This can encloses the heater of a vacuum furnace, reflects its heat and carries the crucible's seat. One goes into each of 40 cells a year.

Heights run forward from the step it stands on.

- Base: a plate 41 mm across reaches 4.2 mm into the can from the step. Three M2 screws enter it radially at 2.2 mm, 120° apart. Removing them must free the can.
- Inside: a loose stack of insulating rings, 41 mm across.
- Front: the crucible's seat, a washer 41.6 mm across, is welded on with its underside at 152.3 mm.
- Outside, near the front: a crucible retainer 41.8 mm across flats slides over the can and locks on four small studs welded to it at 148.8 mm.
- Temperature: about 1,200 °C at the front and 750 °C at the base, at 1e-10 mbar.
- Load, held level and cold, across the axis: the filled crucible's 3 N, centred 60 mm from the step but carried by the seat, and 3 N at mid-length.

A hot can leaks heat down its own wall into the base, so it should be thin. It is 0.2 mm tantalum foil, laser-cut, rolled and welded along a seam. Tantalum stands 1,200 °C in vacuum and welds to the seat and studs.

The wall's section is 26 mm². Over 150 mm and 450 K it conducts about 57 W/mK × 26 mm² × 450 K / 150 mm = 4.4 W. Foil of 0.4 mm would double that.

It is still strong enough. Held level, the moment at the screws is 3 N × 60 mm + 3 N × 75 mm = 405 N·mm. The worst screw takes 405 / (1.5 × 20.7 mm) = 13 N, which 2 × 0.2 mm of foil bears at about 33 MPa.

The bore is 41.2 mm, 0.1 mm clear of base and rings all round, so the can draws off forward. Outside it measures 41.6 mm, which leaves the retainer 0.1 mm. Its length is 152.3 mm, from step to seat. Three 2.2 mm holes pass the screws.

The part in FreeCAD (millimetres):

```python
"""Heater can."""

from math import cos, radians, sin
import FreeCAD as App
import Part
from FreeCAD import Vector

MOUTH_Z = 326
LIP_Z = MOUTH_Z - 2
CRUCIBLE_WALL = 1
SEAT_Z = LIP_Z - CRUCIBLE_WALL
CAN_FOIL = 0.2
CAN_BORE = 41.2
CAN_D = CAN_BORE + 2 * CAN_FOIL
SEAT_T = 0.5
STACK_PLAY = 1.5
END_SPACER = 6
SHORT_SPACER = 3
RINGS = 5
RING_PITCH = 31
RING_T = 1
BASE_SHIELDS = 3
BASE_T = 5
BASE_RIM = 0.8
VENT_ANGLES = (90, 210, 330)
CAN_SCREW_AT = 2.2
CAN_HOLE = 2.2
CAN_TOP = SEAT_Z - SEAT_T
TOP_RING_Z = CAN_TOP - STACK_PLAY - END_SPACER - RING_T
RING_ZS = [TOP_RING_Z - i * RING_PITCH for i in range(RINGS)]
BASE_SHIELD_ZS = [RING_ZS[-1] - END_SPACER - CAN_FOIL - i * (SHORT_SPACER + CAN_FOIL) for i in range(BASE_SHIELDS)]
BASE_TOP = BASE_SHIELD_ZS[-1] - SHORT_SPACER
BASE_Z = BASE_TOP - BASE_T
CAN_Z = BASE_Z + BASE_RIM
CAN_L = CAN_TOP - CAN_Z


def spot(r, angle, z=0):
    return Vector(r * cos(radians(angle)), r * sin(radians(angle)), z)


can = Part.makeCylinder(CAN_D / 2, CAN_L)
can = can.cut(Part.makeCylinder(CAN_BORE / 2, CAN_L + 2, Vector(0, 0, -1)))
for a in VENT_ANGLES:
    can = can.cut(Part.makeCylinder(CAN_HOLE / 2, 2, spot(CAN_D / 2 - 1, a, CAN_SCREW_AT), spot(1, a)))

result = can
Part.show(result)
```
